A pallet stacker's load wheels run in pairs between two rocker plates. This part carries one wheel.

- Two ball bearings, 20 x 47 x 14, sit in the wheel with their outer faces 54 apart. Their inner rings must not creep on the part.
- A 2 mm support washer lies on either side, then a rocker plate 10 thick, its hole reamed to 19.97. The plates are held together by two of these parts alone.
- Nothing may stand out beyond the plates' outer faces, as the leg's walls are close.
- Load: up to 4 kN per wheel, through the bearings; the wheel turns, the part does not.
- Warehouse floors, with dust and knocks from joints.
- Four per truck, 4,000 a year.

Plates and bearings all sit on 20 mm, so one plain diameter can serve every seat. At 20.01 it is a light press in the inner rings, and 0.04 over the reamed holes, which grips the plates without screws or circlips. The length is 54 + 2 x 2 + 2 x 10 = 78, flush with the plates.

Each bearing's middle lies 14 inside a plate's middle: 2,000 N x 14 / 785 mm³ = 36 MPa. Strength alone would allow a plainer steel. I take heat-treated 42CrMo4 because rings and plates are pressed along the same ground surface, and a harder one scores less.

With no shoulder or groove, the bar is cut, faced and ground centreless over its whole length. A 1 mm chamfer at both ends leads it into the holes.

The part in FreeCAD (millimetres):

```python
"""Wheel axle."""

import FreeCAD as App
import Part
from FreeCAD import Vector

LOAD_WHEEL_W = 54
ROCKER_T = 10
PIN_D = 20
SHIM_T = 2
AXLE_L = LOAD_WHEEL_W + 2 * SHIM_T + 2 * ROCKER_T
AXLE_FIT = 0.01

d = PIN_D + AXLE_FIT
length = AXLE_L

pin = Part.makeCylinder(d / 2, length, Vector(0, 0, -length / 2))
pin = pin.makeChamfer(1, [e for e in pin.Edges if isinstance(e.Curve, Part.Circle)])

result = pin
Part.show(result)
```
